In a small servo's train this gear passes on 0.044 N·m at stall and turns at up to 890 rpm on a fixed 1.2 mm pin, in grease. Heights are from its lower thrust face. The driving pinion has module 0.3, 9 teeth and shift +0.35, and stands 7.05 mm away with teeth up to 4.9; below it on the same axis are a 9.15 wheel, from 1.05 to 2.35, and a 3.6 hub up to 3.1. The driven wheel has module 0.4, 29 teeth and shift −0.25, 7.4 mm away, from 0 to 3.1. A boss 2.7 across, which holds the pin's upper end, comes down to 4.6, and the roof is at 5.45. Make 30,000 a year, for rooms that may be damp.

The centres ask for a 38-tooth wheel (2 × 7.05 / 0.3 − 9) and an 8-tooth pinion (2 × 7.4 / 0.4 − 29). The pinion carries the load: 0.044 / 0.0016 = 28 N at most, or 22 MPa on 3.1 × 0.4 before the form factor. I mould the gear in PBT-GF30, which damp hardly weakens or swells.

The pinion is 4.2 across, so it clears the 9.15 wheel beside it by about 0.4. It runs up to 3.55, which lifts the wheel 0.45 clear of both the driven wheel and the hub.

The wheel's 1.35 face ends at 4.9, above the end of the pin's boss. A 3.6 well in its top lets the boss in and leaves a 0.85 web, with 0.2 of end play. The pinion has extra root clearance, 0.3 modules, because load pushes the gears together through their play.

The part in CadQuery (millimetres):

```python
"""Second gear."""

from math import acos, cos, degrees, pi, radians, sin, tan
import cadquery as cq

DRAFT = 1
SKIN = 0.8
ROOT_R = 0.25
LEAD_IN = 0.2
STAGES = [(0.3, 8, 29, 0.14), (0.3, 9, 38, 0.12), (0.4, 8, 29, 0.12), (0.5, 8, 29, 0.1)]
PRESSURE_ANGLE = 20
SHIFTS = [0.25, 0.35, 0.25, 0.25]  # in modules; pinions are shifted outward, wheels inward
TIP_CLEARANCE, ROOT_RISE = 0.2, 0.45  # in modules
PINION_CLEARANCES = [TIP_CLEARANCE, 0.3, 0.3, TIP_CLEARANCE]  # more room for the wheel's tips where the load pushes two gears together through their play
SECOND_FACE = 1.35
THIRD_FACE = 3.1
WHEEL_GAP = 0.45


def polar(radius, angle, centre=(0, 0)):
    return centre[0] + radius * cos(radians(angle)), centre[1] + radius * sin(radians(angle))


MOTOR_FACE = 16
HIGH_DECK = MOTOR_FACE + SKIN
THIRD_WHEEL_Z = HIGH_DECK + WHEEL_GAP
THIRD_TOP = THIRD_WHEEL_Z + THIRD_FACE
SECOND_WHEEL_Z = THIRD_TOP + WHEEL_GAP
GEARS_TOP = SECOND_WHEEL_Z + SECOND_FACE
SECOND_WEB_T = 0.85
SECOND_WELL_D = 3.6
SECOND_PIN_D = 1.2
BORE_PLAY = 0.04


def teeth(module, count, shift, backlash, clearance):
    """Involute teeth with fully rounded roots; one tooth points along +X."""
    pitch_r = module * count / 2
    tip_r, root_r = pitch_r + (1 + shift) * module, pitch_r - (1 - shift + clearance) * module
    base_r = pitch_r * cos(radians(PRESSURE_ANGLE))
    involute = lambda r: degrees(tan(acos(base_r / r)) - acos(base_r / r))
    half_tooth = degrees((pi / 2 + 2 * shift * tan(radians(PRESSURE_ANGLE)) - backlash / 2) / count) + involute(pitch_r)
    foot_r = max(base_r, root_r + ROOT_RISE * module)
    radii = [foot_r + (tip_r - foot_r) * (k / 4) ** 1.5 for k in range(5)]
    flank = [(r, half_tooth - involute(r)) for r in radii]
    step, plan = 360 / count, cq.Workplane("XY")
    for middle in (k * step for k in range(count)):
        rising = [polar(r, middle - a) for r, a in flank]
        falling = [polar(r, middle + a) for r, a in reversed(flank)]
        next_foot = polar(foot_r, middle + step - flank[0][1])
        plan = (
            plan.spline(rising)
            .threePointArc(polar(tip_r, middle), falling[0])
            .spline(falling)
            .threePointArc(polar(root_r, middle + step / 2), next_foot)
        )
    return plan.close()


def pinion_teeth(stage):
    module, count, _, backlash = STAGES[stage]
    return teeth(module, count, SHIFTS[stage], backlash, PINION_CLEARANCES[stage])


def wheel_teeth(stage):
    module, _, count, backlash = STAGES[stage]
    return teeth(module, count, -SHIFTS[stage], backlash, TIP_CLEARANCE)


def bore(pin_d, length):
    """A gear's running bore, with a lead-in at its lower end."""
    radius, lead_in = (pin_d + BORE_PLAY) / 2, LEAD_IN / 2
    return (
        cq.Workplane("XZ")
        .polyline([(0, 0), (radius + lead_in, 0), (radius, lead_in), (radius, length), (0, length)])
        .close()
        .revolve(360, (0, 0, 0), (0, 1, 0))
    )


wheel, top = SECOND_WHEEL_Z - THIRD_WHEEL_Z, GEARS_TOP - THIRD_WHEEL_Z

# Well for the boss that holds the pin's upper end
well = (
    cq.Workplane("XY", origin=(0, 0, top))
    .circle(SECOND_WELL_D / 2)
    .extrude(wheel + SECOND_WEB_T - top, taper=DRAFT)
    .faces("<Z")
    .edges()
    .fillet(ROOT_R)
)

result = (
    pinion_teeth(2)
    .extrude(wheel)
    .union(wheel_teeth(1).extrude(SECOND_FACE).translate((0, 0, wheel)))
    .cut(well)
    .cut(bore(SECOND_PIN_D, top))
)
```
